A servo gearbox hangs on its front piece, which also holds the output bearings. Positions count outwards from the mounting face. The robot offers a 60 mm bore for a pilot 3 mm high, and four M6 screws on a 70 mm circle, 90° apart from 45° on. Two bearings of 47 mm outside diameter and 12 mm width lie at −24.25 to −12.25 and at −10.5 to +1.5. Behind, a steel gear ring of 80 mm outside and 70 mm bore ends at −14; its bore is free back to −24.7, where a rotating carrier begins. The ring passes on 225 Nm in a brake stop. The joint with it is never opened again, the whole must pass a 90 mm hole, and low mass is wanted.

Aluminium 6061 keeps the piece light, and almost all of it is round, so it is turned. The outside matches the ring's 80 mm.

A spigot 10 mm long, 0.08 mm over the ring's bore, goes into the heated ring. Aluminium grows more than steel, so the fit tightens as the gearbox warms. Friction alone is not trusted with 225 Nm. Four 4 mm dowel holes on the seam lie half in the spigot, and each dowel carries 225 / (4 × 0.035) = 1,610 N, or 89 MPa on 2 × 9 mm of aluminium. Retaining compound fills the play.

The shrink must not squeeze the inner bearing. A groove 3 mm wide and 14 mm deep therefore parts the spigot from the bearing seat. The seat is one straight 46.99 mm bore, with a groove for the retaining ring that parts the bearings. The M6 threads are 10 mm deep.

CAD program (CadQuery, mm):

```python
"""Output flange. Mounting face as on 80 mm planetary gearboxes: pilot 60 h7, 4 x M6 on a 70 mm circle.

z = 0 is the shoulder that meets the ring's end; the mounting face lies at z = 14, and +Z points outwards.
Names that end in _X are stations along the gearbox, on which the mounting face stands at 109.5.
"""

import cadquery as cq

LEAD_IN = 0.5
EDGE = 0.3
DOWEL_PRESS = 0.02  # holes for dowel pins in aluminium are reamed this much under size
SHRINK = 0.08
K7 = 0.01
PITCH = {2.5: 0.45, 3: 0.5, 4: 0.7, 5: 0.8, 6: 1, 8: 1.25}
B6005 = (25, 47, 12)
BORE_CLIP = {40: (42.5, 1.75, 3.9), 47: (49.5, 1.75, 4.4), 52: (55, 2, 4.7), 55: (58, 2, 5)}  # DIN 472
CLIP_PLAY = 0.1
GEAR_D, RING_END_X, FACE_X = 80, 95.5, 109.5
OUTPUT_PILOT_D, OUTPUT_PILOT_HEIGHT, OUTPUT_PCD, OUTPUT_BOLT, OUTPUT_THREAD = 60, 3, 70, 6, 10
BEARING_RECESS = 1.5
OUTER_BEARING_X = FACE_X + OUTPUT_PILOT_HEIGHT - BEARING_RECESS - B6005[2]
OUTPUT_CLIP_X = OUTER_BEARING_X - BORE_CLIP[47][1]
SPIGOT_D = 70
FLANGE_SPIGOT = 10
RELIEF_D, RELIEF_WIDTH, RELIEF_DEPTH = 59, 3, 14  # parts the spigot from the bearing seat, so that the ring's shrink does not close the seat
DOWELS, DOWEL_D, DOWEL_LENGTH = 4, 4, 16  # round keys on the seam, half in the spigot: the hot ring only opens away from them
FLANGE_LENGTH = FACE_X - RING_END_X
FLANGE_OUTSIDE = [(SPIGOT_D + SHRINK, -FLANGE_SPIGOT, 1), (SPIGOT_D + SHRINK, 0), (GEAR_D, 0, EDGE), (GEAR_D, FLANGE_LENGTH, LEAD_IN),
                  (OUTPUT_PILOT_D, FLANGE_LENGTH), (OUTPUT_PILOT_D, FLANGE_LENGTH + OUTPUT_PILOT_HEIGHT, LEAD_IN)]
FLANGE_BORE = [(B6005[1] - K7, -FLANGE_SPIGOT, LEAD_IN), (B6005[1] - K7, FLANGE_LENGTH + OUTPUT_PILOT_HEIGHT, EDGE)]
FLANGE_GROOVE = (BORE_CLIP[47][0], OUTPUT_CLIP_X - RING_END_X - CLIP_PLAY / 2, BORE_CLIP[47][1] + CLIP_PLAY)


def turned(outside, inside):
    """The half section between two outlines, revolved about Z."""
    points = [*outside, *reversed(inside)]
    half = cq.Sketch().polygon([(d / 2, z) for d, z, *_ in [*points, points[0]]])
    for d, z, *edge in points:
        if edge:
            corner = cq.selectors.NearestToPointSelector((d / 2, z, 0))
            half = half.vertices(corner).chamfer(edge[0]).reset()
    return cq.Workplane("XZ").placeSketch(half).revolve(360, (0, 0, 0), (0, 1, 0))


def tap_drill(thread):
    return round(thread - PITCH[thread] + 0.01, 1)


def drilled_depth(thread, length):
    return length + 1.5 * PITCH[thread] + 0.2


def tapped(thread, length):
    """A blind tapped hole from z = 0 downward, with the drill's run-on."""
    core, deep = tap_drill(thread), drilled_depth(thread, length)
    return turned([(0, -deep - 0.3 * core), (core, -deep), (core, -length), (thread, -length), (thread, 0)], [(0, 0)])


groove_d, groove_z, groove_width = FLANGE_GROOVE
clip_groove = cq.Workplane(origin=(0, 0, groove_z)).circle(groove_d / 2).extrude(groove_width)

bolt_hole = tapped(OUTPUT_BOLT, OUTPUT_THREAD).val()
bolt_holes = (
    cq.Workplane(origin=(0, 0, FLANGE_LENGTH))
    .polarArray(OUTPUT_PCD / 2, 45, 360, 4)
    .eachpoint(lambda loc: bolt_hole.moved(loc), useLocalCoordinates=True)
)

relief = (
    cq.Workplane(origin=(0, 0, -FLANGE_SPIGOT))
    .circle((RELIEF_D + RELIEF_WIDTH) / 2)
    .circle((RELIEF_D - RELIEF_WIDTH) / 2)
    .extrude(RELIEF_DEPTH)
)

dowel_holes = (
    cq.Workplane(origin=(0, 0, -FLANGE_SPIGOT))
    .polarArray(SPIGOT_D / 2, 0, 360, DOWELS)
    .circle((DOWEL_D - DOWEL_PRESS) / 2)
    .extrude(DOWEL_LENGTH)
)

flange = (
    turned(FLANGE_OUTSIDE, FLANGE_BORE)
    .cut(clip_groove)
    .cut(bolt_holes)
    .cut(relief)
    .cut(dowel_holes)
)

result = flange
```
